Needed: the part that lets one 40 mm ball at a time fall to a launcher's seat. Origin on its pivot; y back, z up, x outward from the gear case's face.

- Pivot: fixed journal, x 0 to 12.5, drafted from 5.66 mm at the case to 5.4 mm at its tip, closed by a 7 mm screw head.
- Balls lie at x -22. The waiting one has its centre at (y -10.75, z 70.5) against a lip in front; the next rests on it at (-8.7, 110.5). The seat is below, at (-9, 34). The wall is open behind the waiting ball and, higher up, in front.
- Cam: axis at (36.4, 21), free from x -7.6 to -2.5. Its radius grows from 7 to 16.4 mm once a turn; the case is slotted below it.
- Return spring: anchored at (25, 39), x 13; pulls 2.2 N at 31 mm between posts.
- A straight edge at x 6.3, z 61 to 63, can steady the part.
- While one ball is being shot, none may hang over the seat.

One finger would let the second ball follow the first, so this is an escapement with two. The lower finger carries the waiting ball from behind. When the part turns 13.5°, that finger draws back 51.5 mm × 0.236 = 12 mm, while the upper one, 89 mm from the pivot, moves 21 mm in from the front and catches the second ball.

Acetal suits it: the part rubs on journal, cam and guide edge. It is moulded as a 2.8 mm plate outside the case, with both fingers and the cam stud pointing inward, so they draw from one mould half.

The fingers end 6 mm past the balls' centre line. A 4 mm stud, 40 mm from the pivot, follows the cam from below. The spring's post stands 25 mm behind the pivot, giving 2.2 N × 25 mm = 55 N mm, or 1.4 N on the stud.

Spring and stud lie 18 mm apart along x, which tilts the plate inward. Its flat face then rests on the straight edge.

The part in CadQuery (millimetres):

```python
"""Gate. An escapement, drawn shut, from its pivot and the inner face of its plate.
Here x points back, y up and z outward; z 0 is the brief's x 6.5. The constants count from the launcher's own datum,
where the pivot lies at y -13, z 30 and the gear case's face at x 22.1.
The waiting ball lies on the lower finger. As that draws back, the upper finger comes in from the front under the second ball,
so only one ball falls, and none hangs over the seat during the shot. The lower finger is back before the upper one lets go."""

import math
import cadquery as cq

FINE_DRAFT = 0.6
SHUT_DRAFT = 3
BALL_D = 40  # ITTF ball
LEAD_IN = 0.4
COLUMN_Y = 21.5
PATH_R = 43.5
DROP_Y = COLUMN_Y - PATH_R
CHAMBER_TOP = 91
COLLAR_R = 21.6
COLLAR_NOTCH = (-36, 102)
RUN_PLAY, END_PLAY = 0.2, 0.2
CASE_RIGHT = 20.5
CASE_WALL = 1.6
PIVOT = (-13, 30)
CAM_DISTANCE = 42
CAM_BEARING = 30
CAM_X = 9.5
CAM_W = 5
GATE_CAM_R = 7
STUD_BEARING = -78
EYE_SEAT_W = 1.2
HOOK_REACH = 1.3
HOOK_W = 1.8
HOOK_T = 1.4
GATE_X = 28.6
GATE_T = 2.8
GATE_ARM_W = 9
GATE_HUB = 3
GATE_JOURNAL_D = 5.4
STUD_D = 4
HELD_Z = 100.5
FINGER_Z = 81.5
FINGER_T = 3.2
FINGER_BACK = 2
FINGER_END = -6
UPPER_AT, UPPER_T, UPPER_BACK, GATE_ELBOW = (-45, 113.5), 2.4, 3, (-13, 102)
GATE_SPRING_X, GATE_SPRING_ENDS, GATE_POST_D = 35.2, [(12, 38), (12, 69)], 3.2
GATE_SPRING_OD = 5.4


def tan(degrees):
    return math.tan(math.radians(degrees))


def polar(radius, degrees, start=(0, 0)):
    return (start[0] + radius * math.cos(math.radians(degrees)), start[1] + radius * math.sin(math.radians(degrees)))


def bearing(a, b):
    return math.degrees(math.atan2(b[1] - a[1], b[0] - a[0]))


def seen_from(origin, point):
    return (point[0] - origin[0], point[1] - origin[1])


CAM_AT = polar(CAM_DISTANCE, CAM_BEARING, PIVOT)
RIGHT_FACE = CASE_RIGHT + CASE_WALL
GATE_PIVOT = PIVOT
STUD_AT = polar(GATE_CAM_R + STUD_D / 2, STUD_BEARING, CAM_AT)
LIP_Y = DROP_Y - COLLAR_R - (COLLAR_NOTCH[1] - CHAMBER_TOP) * tan(FINE_DRAFT)
HELD_AT = (LIP_Y + math.sqrt((BALL_D / 2) ** 2 - (COLLAR_NOTCH[1] - HELD_Z) ** 2) + 0.02, HELD_Z)
FINGER_AT = (HELD_AT[0] + math.sqrt(((BALL_D + FINGER_T) / 2 + 0.04) ** 2 - (HELD_Z - FINGER_Z) ** 2), FINGER_Z)


def peg(at, root, tip, tip_d):
    """A round boss or core pin along z, narrowing from its root to its tip."""
    way, high = math.copysign(1, tip - root), abs(tip - root)
    cone = cq.Solid.makeCone(tip_d / 2 + high * tan(FINE_DRAFT), tip_d / 2, high, cq.Vector(*at, root), cq.Vector(0, 0, way))
    return cq.Workplane(obj=cone)


def chamfered_peg(at, root, tip, tip_d, lead=LEAD_IN):
    """A peg with a lead-in at its tip."""
    r, way = tip_d / 2, math.copysign(1, tip - root)
    return (
        cq.Workplane("XZ")
        .polyline([(0, root), (r + abs(tip - root) * tan(FINE_DRAFT), root), (r, tip - way * lead), (r - lead, tip), (0, tip)])
        .close()
        .revolve(360, (0, 0, 0), (0, 1, 0))
        .translate((*at, 0))
    )


def block(xs, ys, root, tip, draft=FINE_DRAFT):
    (x0, x1), (y0, y1) = xs, ys
    return (
        cq.Workplane("XY", origin=((x0 + x1) / 2, (y0 + y1) / 2, root))
        .rect(x1 - x0, y1 - y0)
        .extrude(tip - root, taper=draft)
    )


def bar(a, b, width):
    """The outline of a round-ended bar between two points."""
    return (
        cq.Workplane("XY")
        .center((a[0] + b[0]) / 2, (a[1] + b[1]) / 2)
        .slot2D(math.dist(a, b) + width, width, bearing(a, b))
    )


def spring_hook(at, way, root, level, post_d, eye_d):
    """A post that holds a spring's eye at that level, between a shoulder and a barb; the barb points that way, against the pull."""
    barb = level + EYE_SEAT_W / 2
    shoulder_r, flat_x = eye_d / 2 - 0.1, 0.6
    flat_y = math.sqrt(shoulder_r**2 - flat_x**2)
    return (
        cq.Workplane("XY", origin=(0, 0, root))
        .moveTo(flat_x, flat_y)
        .threePointArc((-shoulder_r, 0), (flat_x, -flat_y))
        .close()
        .extrude(level - EYE_SEAT_W / 2 - root, taper=FINE_DRAFT)
        .union(peg((0, 0), root, barb + HOOK_T, post_d - 0.1))
        .union(block((0, post_d / 2 + HOOK_REACH), (-HOOK_W / 2, HOOK_W / 2), barb, barb + HOOK_T))
        .rotate((0, 0, 0), (0, 0, 1), way)
        .translate((*at, 0))
    )


def hook_window(at, way, start, level, post_d):
    """The steel that reaches through the wall to form that barb."""
    barb = level + EYE_SEAT_W / 2
    grow = (barb - start) * tan(SHUT_DRAFT)
    half = HOOK_W / 2 + 0.3 + grow
    return (
        block((post_d / 2 - 0.35 - grow, post_d / 2 + HOOK_REACH + 0.6 + grow), (-half, half), start, barb, SHUT_DRAFT)
        .rotate((0, 0, 0), (0, 0, 1), way)
        .translate((*at, 0))
    )


GATE_HOOK = (seen_from(GATE_PIVOT, GATE_SPRING_ENDS[0]), -90)

finger, upper, elbow, stud = (seen_from(GATE_PIVOT, p) for p in (FINGER_AT, UPPER_AT, GATE_ELBOW, STUD_AT))
heel, upper_heel = polar(FINGER_BACK, 0, finger), polar(UPPER_BACK, bearing((0, 0), upper) + 90, upper)
hub_span, grow = (RIGHT_FACE + END_PLAY - GATE_X, GATE_T + GATE_HUB), 2 * GATE_X * tan(FINE_DRAFT)

plate = (
    bar((0, 0), elbow, GATE_ARM_W).extrude(GATE_T)
    .union(bar((0, 0), stud, GATE_ARM_W).extrude(GATE_T))
    .union(bar(elbow, polar(-UPPER_BACK / 2, bearing(upper, upper_heel), upper_heel), GATE_ARM_W - 2).extrude(GATE_T))
    .union(bar(stud, (0, 0.75 * finger[1]), GATE_ARM_W - 2).extrude(GATE_T))
    .union(cq.Workplane("XY").circle(GATE_ARM_W / 2 + 0.5).extrude(GATE_T))
)

gate = (
    plate
    .union(peg((0, 0), 0, hub_span[0], GATE_ARM_W))
    .union(peg((0, 0), GATE_T, hub_span[1], GATE_ARM_W))
    .union(bar(finger, heel, FINGER_T + grow).extrude(FINGER_END - GATE_X, taper=FINE_DRAFT))
    .union(bar(upper, upper_heel, UPPER_T + grow).extrude(FINGER_END - GATE_X, taper=FINE_DRAFT))
    .union(chamfered_peg(stud, 0, CAM_X + CAM_W + 0.8 - GATE_X, STUD_D - 0.1))
    .union(spring_hook(*GATE_HOOK, GATE_T, GATE_SPRING_X - GATE_X, GATE_POST_D, GATE_SPRING_OD))
    .cut(peg((0, 0), *hub_span, GATE_JOURNAL_D + RUN_PLAY))
    .cut(hook_window(*GATE_HOOK, 0, GATE_SPRING_X - GATE_X, GATE_POST_D))
)

result = gate
```
